The shin of a powered prosthetic leg needs a front cover that guards fingers and trousers from the moving drive. It takes knocks from furniture and comes off for monthly inspection.

Measure from the knee axis: x sideways, y rearward, z up. The frame's bare front band ends at z −35; below it is a seat at y −48, down to z −46. From there the frame's front edges run to y −45 at z −181 and stay at y −45 to z −223. The frame is 69 mm wide at z −35, 63 mm from z −46 to −188, and narrows to 45 mm at z −210. M2.5 threads are at x ±19.6, z −41 in the seat, and at x ±13.3, z −217 in the face at y −45.

Behind the cover a carriage travels between z −140 and −45, reaching x ±26.5 and y −44.7. Beside the narrow part, two lower covers end at y −34.7. Under the frame sits a pyramid adapter, 45 mm wide, whose front reaches y −46.1 at z −233. The tube clamp below it starts at z −237.6, where it reaches x ±16 and y −41. Stay behind y −60. Make 12 a year.

A thin, curved shell about 200 mm long, at 12 a year, is a print: a mould would cost far more than all the covers together. It is sintered in black PA12, which bends under a knock rather than cracking.

The wall is 1.8 mm, but thins to 1.2 mm at the front corners at z −188, where its sides pass the frame at full width. The face bulges forward, to y −52.3 at most. That stiffens it and leaves about 2 mm to the carriage at its outer corners.

Down to z −181 the cover is no wider than the frame and lies flat on its front edges. Below that the frame narrows, so the cover wraps back beside it to y −35 and meets the lower covers with a 0.3 mm seam.

Four M2.5 button screws hold it, so inspection needs one key. Their heads lie in 5.4 mm recesses. At the lower pair the shell stands clear of the frame, so bosses of 8.4 mm reach back to it and the screws cannot pull the shell in.

The model, in build123d:

```python
"""Front cover."""

import math
from build123d import *

CHEEK_R = 25.5
CHEEK_OUT = 38
BROW_Z = -35
SEAT_Y, BRIDGE_Z = -48, -46  # the cover's upper seat on the frame, and its lower end
FRONT_Y = -45
WALL_OUT = 31.5
BLOCK_X = 22.5
TAPER_Z, STRIP_Z, FRAME_END = -22, -181, -223
GUSSET_TOP, GUSSET_Z = -188, -210  # the frame narrows between these heights
SEAM = 0.3
FRONT_ROWS = [(-34, 35.5, -49.4, -50.8, 37, 27.5), (-46, 33.5, -49.3, -52.2, 35.5, 27.5), (-75, 33, -48.6, -52.3, 34.8, 27.5), (-130, 33, -47.4, -51.2, 34.8, 27.5),
              (-182, 33, -46.5, -50.2, 34.8, 27.5), (-195, 32, -46.6, -50.2, 34.4, 27.5), (-211, 26.8, -47.5, -50.3, 32, 24.8), (-226, 26, -47.8, -50.4, 30.5, 24), (-240, 26, -47.8, -50.4, 30, 24)]
FRONT_WALL, FRONT_SEAM_Y, COVER_END, FRONT_RISE, FRONT_LIP = 1.8, -35, -238.5, 3, (28, 11.5, -47, -41)
COVER_RECESS, COVER_HOLE, COVER_BOSS = 5.4, 2.9, 8.4
FRONT_SCREW_SEATS = (-49.7, -47.2)
HANDS = (1, -1)
Y = Vector(0, 1, 0)


def both(points):
    """A half outline with its mirror image."""
    return [*points, *((-x, y) for x, y in reversed(points))]


FRONT_SCREWS = [[(hand * x, z) for hand in HANDS] for x, z in ((19.6, -41), (13.3, -217))]


def prism(plane, points, start, end):
    """A polygon on that plane, drawn out between two distances along its normal."""
    outline = Wire.make_polygon([plane.offset(start).from_local_coords(p) for p in points])
    return Solid.extrude(Face(outline), plane.z_dir * (end - start))


def rod(d, start, end):
    start, end = Vector(start), Vector(end)
    return Solid.make_cylinder(d / 2, (end - start).length, Plane(start, z_dir=end - start))


def slab(xs, ys, zs):
    return Solid.make_box(*(abs(b - a) for a, b in (xs, ys, zs)), Plane((min(xs), min(ys), min(zs))))


def turned(points, axis=Axis.Z):
    """A round body from its outline of (radius, distance along the axis)."""
    plane = Plane(axis.position, z_dir=axis.direction)
    return Solid.revolve(Face(Wire.make_polygon([plane.from_local_coords((r, 0, h)) for r, h in points])), 360, axis)


def even(rows, count):
    """Rows at even steps, on curves that pass through the given ones and never overshoot them."""
    steps = [math.hypot(b[0] - a[0], max(abs(v - u) for u, v in zip(a[1:], b[1:]))) for a, b in zip(rows, rows[1:])]
    rates = [[(v - u) / h for u, v in zip(a, b)] for a, b, h in zip(rows, rows[1:], steps)]
    slopes = [rates[0], *([2 * p * q / (p + q) if p * q > 0 else 0 for p, q in zip(a, b)] for a, b in zip(rates, rates[1:])), rates[-1]]
    out = []
    for i in range(count):
        s, k = i * sum(steps) / (count - 1), 0
        while k < len(steps) - 1 and s > steps[k]:
            s, k = s - steps[k], k + 1
        t, h = s / steps[k], steps[k]
        out.append([(1 + 2 * t) * (1 - t) ** 2 * a + t * (1 - t) ** 2 * h * p + t * t * (3 - 2 * t) * b + t * t * (t - 1) * h * q
                    for a, b, p, q in zip(rows[k], rows[k + 1], slopes[k], slopes[k + 1])])
    return out


FRAME_WIDTHS = ((CHEEK_OUT, 2 * CHEEK_R), (CHEEK_OUT, TAPER_Z), (WALL_OUT, BRIDGE_Z), (WALL_OUT, GUSSET_TOP), (BLOCK_X, GUSSET_Z), (BLOCK_X, FRAME_END))
FAR = 100


def screw_recess(seat_point, way, grip):
    """The hole and the recess for a cover screw's head."""
    r, head = COVER_HOLE / 2, COVER_RECESS / 2
    return turned([(0, -grip), (r, -grip), (r, 0), (head, 0), (head, 20), (0, 20)], Axis(seat_point, way))


def shin_section(z, half, edge, crown, seam, back):
    a, b, c, d = (Vector(x, y, z) for x, y in ((seam, back), (half, edge), (-half, edge), (-seam, back)))
    return Wire([Edge.make_line(a, b), Edge.make_bezier(b, (0, 2 * crown - edge, z), c), Edge.make_line(c, d), Edge.make_line(d, a)])


rows = even(FRONT_ROWS, 32)
outside = Solid.make_loft([shin_section(*r[:5], FRONT_SEAM_Y) for r in rows])
room = Solid.make_loft([shin_section(z, inner, crown + (edge - crown) * (inner / half) ** 2 + FRONT_WALL, crown + FRONT_WALL, seam - 1.6, FRONT_SEAM_Y + 1) for z, half, edge, crown, seam, inner in rows])
lip_x, lip_h, *lip_y = FRONT_LIP
with BuildPart() as cover:
    add(outside)
    add(slab((-lip_x, lip_x), lip_y, (COVER_END, COVER_END + lip_h)))
    add(room & slab((-FAR, FAR), (-FAR, FAR), (-3 * FAR, BRIDGE_Z - 1)), mode=Mode.SUBTRACT)
    add(prism(Plane.YZ, [(SEAT_Y, 0), (SEAT_Y, BRIDGE_Z), (FRONT_Y, STRIP_Z), (FRONT_Y, STRIP_Z - SEAM), (0, STRIP_Z - SEAM), (0, 0)], -FAR, FAR), mode=Mode.SUBTRACT)
    top = BROW_Z - SEAM / 2
    brow = WALL_OUT + (CHEEK_OUT - WALL_OUT) * (top - BRIDGE_Z) / (TAPER_Z - BRIDGE_Z)
    add(prism(Plane.XZ, both([(brow, top), (WALL_OUT, BRIDGE_Z), (WALL_OUT, STRIP_Z - SEAM), (FAR, STRIP_Z - SEAM), (FAR, COVER_END)]), 0, FAR), mode=Mode.INTERSECT)
    add(prism(Plane.XZ, both([(x + SEAM, z) for x, z in FRAME_WIDTHS[2:]]), 0, -FRONT_Y), mode=Mode.SUBTRACT)
    add(prism(Plane.YZ, [(FRONT_SEAM_Y, COVER_END), (SEAT_Y, COVER_END + FRONT_RISE), (-FAR, COVER_END + FRONT_RISE), (-FAR, COVER_END)], -FAR, FAR), mode=Mode.SUBTRACT)
    add([rod(COVER_BOSS, (x, FRONT_Y, z), (x, FRONT_Y - 3.8, z)) for x, z in FRONT_SCREWS[1]])
    add([screw_recess((x, y, z), -Y, 6) for y, screws in zip(FRONT_SCREW_SEATS, FRONT_SCREWS) for x, z in screws], mode=Mode.SUBTRACT)

result = cover.part
```
